This part joins a toy robot's head to its trunk. A child turns the head by hand, and it must stay where it is put. Heights are in mm from the top of the trunk's roof.

- Trunk roof: from -3.4 to 0, hole 22.2. It is split front and rear, closes round the part and can be cut to stop it turning.
- Head floor: from 1.6 to 5.4, hole 22.5, split the same way.
- The head stops at 45° each way. Its four stop ribs, two for each end of the turn, rise to 9.1, with faces from 15 to 20 from the axis.
- A cable with a plug of 13 × 2.6 passes up the middle during assembly.
- Turning drag: roughly 0.25 N·m, without wear that a child would notice.
- Worst load: 67 N sideways at the top of the head, 133 above the roof.
- 100,000 a year.

Both neighbours close round the part, so it can be one piece with fixed flanges. It is a 22 mm post with three 29 mm rings: one under the trunk's roof, a collar that carries the head, and one inside the head. Acetal slides well on the head's plastic.

The 16.4 mm bore passes the plug. A groove with a 20 mm floor takes a 20 × 1.5 O-ring, which the head's 22.5 mm hole squeezes by 0.25 mm. Its drag has to be tested.

The groove is the weakest section. 67 N × 129 mm on 448 mm³ gives 19 MPa, about a third of acetal's strength.

Two keys, 3 mm wide, lock the post in the roof. Two lugs, 7 mm wide, reach 18.5 mm from the axis to meet the stop ribs and spare the wires. The mould parts through the axis, with a slide for the bore.

The model, in CadQuery:

```python
"""Neck post. Heights are from the ground: the top of the trunk's roof, the brief's zero, is at z = 167."""

import math
import cadquery as cq

RIB_DRAFT = 0.6
RING_GROOVE = 2.0
NECK_D, NECK_FLANGE, NECK_BORE, NECK_RING, NECK_KEY = 22, 29, 16.4, 20, 3  # the loom's plug passes the bore
NECK_PAD = (168.6, 172.4)  # the helmet's floor
COLLAR_PAD = (163.6, 167)  # the torso's roof
NECK_FOOT, NECK_TOP = COLLAR_PAD[0] - 3, NECK_PAD[1] + 3.7
NECK_LUG = 18.5
NECK_LUG_W = 7
NECK_LUG_H = 2.6


def neck_bore():
    height = NECK_TOP - NECK_FOOT
    top_radius = NECK_BORE / 2 - height * math.tan(math.radians(RIB_DRAFT))
    return cq.Solid.makeCone(NECK_BORE / 2, top_radius, height, pnt=cq.Vector(0, 0, NECK_FOOT))


r, flange, slope = NECK_D / 2, NECK_FLANGE / 2, 0.12
low, high, ring, groove = COLLAR_PAD[0] - 0.2, NECK_PAD[1] + 0.2, sum(NECK_PAD) / 2, RING_GROOVE / 2

post = (
    cq.Workplane("XZ")
    .polyline([
        (0, NECK_FOOT), (NECK_BORE / 2, NECK_FOOT), (flange, NECK_FOOT + 2 * slope), (flange, low - slope), (r, low),  # flange under the torso's roof
        (r, COLLAR_PAD[1]), (flange, COLLAR_PAD[1] + slope), (flange, NECK_PAD[0] - slope), (r, NECK_PAD[0]),  # collar that the head rests on
        (r, ring - groove - 0.05), (NECK_RING / 2, ring - groove), (NECK_RING / 2, ring + groove), (r, ring + groove + 0.05),  # groove of the friction ring
        (r, high), (flange, high + slope), (flange, NECK_TOP - 2 * slope), (NECK_BORE / 2, NECK_TOP), (0, NECK_TOP),  # flange in the helmet
    ])
    .close()
    .revolve(360, (0, 0, 0), (0, 1, 0))
)

# two stop lugs
lugs = (
    cq.Workplane("XY", origin=(0, 0, NECK_TOP - 0.3))
    .rect(2 * NECK_LUG, NECK_LUG_W)
    .extrude(-NECK_LUG_H)
)

# two keys
keys = (
    cq.Workplane("XY", origin=(0, 0, low - 0.5))
    .rect(NECK_FLANGE - 1, NECK_KEY)
    .extrude(COLLAR_PAD[1] - low + 1)
)

result = post.union(lugs).union(keys).cut(cq.Workplane(obj=neck_bore()))
```
